An inspection camera rides beside a robot's gripper in a square cage. Its height has to be set by at least ±5 mm when packages change, and it must stay square while that is done. You are designing the piece that joins the cage to a fixed post.

Heights are from the cage's underside. The cage is 89.9 mm high; its two plates have M4 threads in their edges at 4 and 85.9, two in each plate, 14 mm apart. The post stands square to that side and touches it, with its front face 10.7 mm behind the middle of each pair of threads. It is 12.7 mm wide and has an upright groove, 8 mm wide and 2.3 deep, down the middle of that face, which is towards you. Through the groove runs a slot for M5 screws, 29 mm long, its middle at 17 in the centre position. The screws are reached from behind the post.

Cage and camera weigh about 0.6 kg, centred 44 mm to the side, and the robot moves briskly. Make 600 a year.

The weight hangs 44 mm to one side, so a slide held by friction alone could tilt while it is being set. A tongue, 7.96 mm wide and 2 high, runs in the post's groove with 0.04 mm of play and keeps the camera square. It is lower than the groove is deep, so the two narrow faces beside it do the clamping.

With the tongue in the middle of the slide there would be no gap between the post and the edge of the lower cage plate, so a post slightly over size would make the plate bind and the tongue couldn't run freely. The tongue and its two M5 threads therefore lie 0.5 mm off the middle, away from the cage, which holds the plate 0.5 mm clear of the post.

Two M5 threads, 12 mm apart, lie in the tongue. In the 29 mm slot they leave 29 − 12 − 5 = 12 mm of travel, which is ±6. The threads are 12.5 mm deep, since they are loosened at every change.

The slide is as tall as the cage, 89.9 mm, so it holds both plates and ties them together. Four 4.5 mm holes pass through its 12.7 mm thickness for the M4 screws. On the side of their heads the post stands 0.5 mm proud of the slide. A head is 7 mm across, so with the middle of each pair of holes, which are 14 mm apart, exactly 10.7 mm before the post it would have 10.7 − 7 − 3.5 = 0.2 mm of room, less than the 0.25 mm that a screw can shift in its hole. The holes therefore lie 0.25 mm further forward, which keeps at least 0.2 mm free.

It is milled from 12.7 × 25.4 mm 6061 bar. Only the steps beside the tongue are cut away, so most of the bar's surface stays as it comes.

The part in OpenSCAD (millimetres):

```openscad
// Camera slide. z = 0 lies 11 mm below the cage's underside; the cage is on the -x side, the post on the +y side.

$fn = 96;

M4_CLEAR = 4.5;
M5_PITCH = 0.8;
FIT = 0.04;
CAGE_T = 7.94;
CAGE_Z = 11;
CAGE_BAR_L = 74;
POST_T = 12.7;
POST_W = 25.4;
POST_SCREW_PITCH = 14;
SLIDE_Z = 28;
SLIDE_PITCH = 12;
TONGUE_W = 8;
TONGUE_H = 2;
SLIDE_THREAD = 12.5;
TONGUE_SHIFT = 0.5;  // tongue and clamping threads lie this far off the middle, so that the lower cage plate clears the post
HEAD_ROOM = 0.25;  // the cage's holes lie this far forward, so that their screws' heads clear the post
CAMERA_Z = CAGE_Z + 2 * CAGE_T + CAGE_BAR_L;
CAGE_SCREW_Z = [CAGE_Z + CAGE_T / 2, CAMERA_Z - CAGE_T / 2];
eps = 0.01;

// A blind tapped hole down from z = 0: thread, then three pitches of tap drill.
module tapped(m, depth, pitch) {
    translate([0, 0, -depth])
        cylinder(d = m, h = depth + eps);
    translate([0, 0, -depth - 3 * pitch])
        cylinder(d = m - pitch, h = depth + 3 * pitch);
}

function pair(x, pitch) = [x - pitch / 2, x + pitch / 2];

module slide_profile() {
    translate([TONGUE_SHIFT, 0])
        square([TONGUE_W - FIT, POST_W], center = true);
    translate([0, -TONGUE_H / 2])
        square([POST_T, POST_W - TONGUE_H], center = true);
}

module slide() {
    difference() {
        translate([0, 0, CAGE_Z])
            linear_extrude(CAMERA_Z - CAGE_Z)
                slide_profile();

        for (y = pair(-HEAD_ROOM, POST_SCREW_PITCH), z = CAGE_SCREW_Z)
            translate([0, y, z])
                rotate([0, 90, 0])
                    cylinder(d = M4_CLEAR, h = POST_T + 2 * eps, center = true);

        for (z = pair(SLIDE_Z, SLIDE_PITCH))
            translate([TONGUE_SHIFT, POST_W / 2, z])
                rotate([-90, 0, 0])
                    tapped(5, SLIDE_THREAD, M5_PITCH);
    }
}

slide();
```
